Each of the two hinges of an analyzer's lid turns on one of these. It passes through two steel cheeks, 3 mm thick with 8 mm bores, whose outer faces are 18 mm apart. Between them a bronze bush with an 8 mm bore, 11.8 mm long, turns with the lid through 73 degrees. A gas spring loads the hinge with about 380 N when the lid is shut. The lid is opened by hand several times a day, in a room where reagents are used. Technicians must be able to take the hinge apart with hand tools. 2,000 are needed a year.

With about 380 N, strength is no issue: two shear planes of 49.6 mm² carry 3.8 MPa. The bush sees 380 / (8 x 11.8) = 4.0 MPa, which is low for bronze turned by hand. The bores therefore set the diameter, and corrosion sets the material. Stainless 303 turns well and needs no plating that would wear off in the bush.

The shank is 7.95 mm, which slides into the 8 mm bores without tools. A head of 12 x 2 mm stops it on one cheek. At the other end a groove, 6 mm in diameter and 0.75 mm wide, starts 18.5 mm from the head and takes a 0.7 mm E-clip just outside the cheek. The clip goes in if the cheeks' outer faces are 18.55 mm apart at most. A groove close against the cheek, 18.05 mm from the head, would take it only up to 18.1 mm, and two sheets that are each 0.1 mm over make that 18.2 mm. With the faces 18 mm apart the pin has 0.55 mm of end play, which moves neither the bush nor the lid. The gas spring must come off first, with the lid fully open and held, as the spring is then at the end of its stroke. Otherwise it jams the pin, and throws the lid's arm up as the pin comes free. The clip then comes off with a screwdriver, and the pin pulls out.

A 1 mm chamfer on the nose finds its way through cheek, bush and cheek.

The model, in FreeCAD:

```python
"""Pivot pin."""

import FreeCAD as App
import Part
from FreeCAD import Vector

SUPPORT_T = 12
LINK_T = 3
PIVOT_D = 8


def spun(*profile):
    """A profile of (diameter, z), revolved about z."""
    points = [Vector(d / 2, 0, z) for d, z in profile]
    section = Part.Face(Part.makePolygon(points + points[:1]))
    return section.revolve(Vector(0, 0, 0), Vector(0, 0, 1), 360)


d = PIVOT_D
grip = SUPPORT_T + 2 * LINK_T
groove = 6
play = 0.5  # from cheek to groove, as the sheets may be thicker than 3 mm
nose = 1
top = grip + play + 1.85 + nose

pin = spun(
    (0, -2),
    (d + 4 - 2 * 0.3, -2),
    (d + 4, -2 + 0.3),
    (d + 4, 0),
    (d - 0.05, 0),
    (d - 0.05, grip + play),
    (groove, grip + play),
    (groove, grip + play + 0.75),
    (d - 0.05, grip + play + 0.75),
    (d - 0.05, top - nose),
    (d - 0.05 - 2 * nose, top),
    (0, top),
)

result = pin
Part.show(result)
```
